Where a busway section ends, its bare copper tips enter a joint pack. This part flanks them at the front. Sizes run from the housing's centre plane and from the seat, the face of a steel block in the housing's end.
- Seat: three M5 threads, 25.5 from the plane, at mid-height and 45 above and below.
- Earth tip: 120 high, 2.5 thick, its outer face 34.5 from the plane; it ends 94.5 beyond the seat. The pack clamps it and this part as one blade 5 thick, and passes up to 30 kA for 1 s into them.
- The housing's end, 165 high, lies 0.5 behind the seat and must be sealed with silicone.
- The earth bar leaves the housing with its face 17.25 from the plane.
- A hand may push the free end with 250 N, either way.
- Room: 185 high, 80 from the plane.
- Yearly need: 12,000.

The plate must be fixed to a face across the run and lie along the earth tip, so it is an angle. A progressive die cuts, pierces and bends it from S355 strip.

The sheet is 2.5 thick because the earth tip takes the other half of the 5 mm blade. The long leg's outer face therefore stands 37 from the plane, and the leg ends level with the tip. Tin plating keeps the contact with pack and earth bar from rusting.

A push of 250 N at the end bends the short leg most along its screw holes: 250 × 93 / 155 = 150 MPa, under half of the yield of S355.

The short leg stops 19 from the plane. That leaves 1.75 to the earth bar, which silicone can fill. The plate is 165 high, so it covers the housing's end from top to bottom. Three 5.5 mm holes take the M5 screws; free corners have R2.

The model, in build123d:

```python
"""Front guard plate."""

from build123d import *

LENGTH = 1960  # over the tips; the joint pack makes it 2000
HEIGHT = 165
HOUSING_LENGTH = 1770
SHEET = 2.5
BEND_RADIUS = 2
BAR_THICKNESS = 5
EARTH_THICKNESS = 2.5
TIP_PITCH = 16
EARTH_SLOT = TIP_PITCH - BAR_THICKNESS  # between earth tip and N
WRAP = 1.25  # thirteen layers of mica
PHASES = ("N", "L3", "L2", "L1")
STACK_PITCH = BAR_THICKNESS + 2 * WRAP
PACKER = 1
ROOM_WIDTH = EARTH_THICKNESS + len(PHASES) * STACK_PITCH + 2 * PACKER
EARTH_Y = (EARTH_THICKNESS - ROOM_WIDTH) / 2
STACK_Y = EARTH_THICKNESS / 2  # middle of the four live bars
BAR_Y = {name: STACK_Y + (k - 1.5) * STACK_PITCH for k, name in enumerate(PHASES)}
CRANK = {name: (k - PHASES.index("L3")) * (TIP_PITCH - STACK_PITCH) for k, name in enumerate(PHASES)}
EARTH_TIP_Y = BAR_Y["N"] + CRANK["N"] - EARTH_SLOT - (BAR_THICKNESS + EARTH_THICKNESS) / 2
CRANK["PE"] = EARTH_TIP_Y - EARTH_Y
GUARD_GAP = 0.5  # to the housing's end, filled by the guard seal
GUARD_X = HOUSING_LENGTH / 2 + GUARD_GAP
GUARD_LENGTH = LENGTH / 2 - GUARD_X
FRONT_GUARD_REACH = SHEET + EARTH_THICKNESS / 2 - EARTH_TIP_Y
GUARD_CORNER = 2
GUARD_BEND_RADIUS = 2
GUARD_ROOT_Y = 19  # where the short leg ends
GUARD_SCREW_Y = 25.5
GUARD_SCREW_ZS = (-45, 0, 45)
GUARD_SCREW_HOLE = 5.5


def folded_section(corners, radius=BEND_RADIUS, sheet=SHEET):
    """The section of a folded sheet whose middle line runs through the corners."""
    with BuildSketch() as section:
        with BuildLine():
            FilletPolyline(*corners, radius=radius + sheet / 2)
        trace(line_width=sheet)
    return section.sketch


reach = FRONT_GUARD_REACH

section = folded_section([(SHEET / 2, GUARD_ROOT_Y), (SHEET / 2, reach - SHEET / 2), (GUARD_LENGTH, reach - SHEET / 2)], GUARD_BEND_RADIUS)
with BuildPart() as guard:
    extrude(section, amount=HEIGHT / 2, both=True)
    fillet(guard.edges().filter_by(Axis.Y).group_by(Axis.X)[-1], GUARD_CORNER)
    fillet(guard.edges().filter_by(Axis.X).group_by(Axis.Y)[0], GUARD_CORNER)
    with Locations(Plane.YZ.offset(SHEET)):
        with Locations([(GUARD_SCREW_Y, z) for z in GUARD_SCREW_ZS]):
            Hole(GUARD_SCREW_HOLE / 2, SHEET)

result = guard.part
```
